The user pinches a spinner between two of these, one on each end of a fixed axle, with up to 30 N. Both ends of the axle are tapped M4 × 0.7, 9 mm deep. At the front the seat is a bearing's inner ring, 8.3 mm outside, with the axle's end 0.6 mm below it; the bearing's outer ring, 12.7 mm outside, spins level with that seat, and the frame's face spins 0.62 mm below it. At the back the seat is the axle's own end, between 4.4 and 5.9 mm diameter. A fingertip needs a pad at least 15 mm wide over its rim, whose top stands at least 3 mm above the frame's face. It must come off by hand for cleaning. 4,000 a year, in damp hands.

One piece has to fit two different seats, so its underside has a flat lip of 8.2 mm diameter. At the front this covers only the inner ring; at the back it covers the axle's end. The lip is 0.4 mm high, which keeps the wide rim that far from the spinning outer ring.

The pad is 17.5 mm across and its top lies 2.9 mm above the seat, so 3.5 mm above the frame. A bevelled edge and a dish, 14.2 mm wide and 0.6 mm deep, help the fingertip stay centred.

The M4 stud is 7 mm long. A 3 mm neck behind the thread lets the lip seat fully, and about 5 mm of thread engages, ample for hand tightening.

It is turned from stainless 303, stud side first; then it is held in soft jaws while the bevel and dish are cut.

CAD program (FreeCAD, mm):

```python
"""Button."""

import FreeCAD as App
import Part
from FreeCAD import Vector

thread_d = 4
thread_chamfer = 0.45
edge = 0.3
spacer_d = 8.2
button_d, button_h, bevel_d, bevel_h = 17.5, 2.5, 14.8, 1
dish_d, dish_floor_d, dish_depth = 14.2, 12.6, 0.6
lip_h, stud_l, relief_d, relief_l = 0.4, 7, 3, 1.5

top = lip_h + button_h
stud = [
    (0, -stud_l),
    (thread_d / 2 - thread_chamfer, -stud_l),
    (thread_d / 2, thread_chamfer - stud_l),
    (thread_d / 2, -relief_l),
    (relief_d / 2, -relief_l),
    (relief_d / 2, 0),
]
lip = [(spacer_d / 2, 0), (spacer_d / 2, lip_h)]
rim = [
    (button_d / 2 - edge, lip_h),
    (button_d / 2, lip_h + edge),
    (button_d / 2, top - bevel_h),
    (bevel_d / 2, top),
]
dish = [
    (dish_d / 2, top),
    (dish_floor_d / 2, top - dish_depth),
    (0, top - dish_depth),
]

points = [Vector(r, 0, z) for r, z in stud + lip + rim + dish]
profile = Part.Face(Part.makePolygon(points + points[:1]))
result = profile.revolve(Vector(0, 0, 0), Vector(0, 0, 1), 360)

Part.show(result)
```
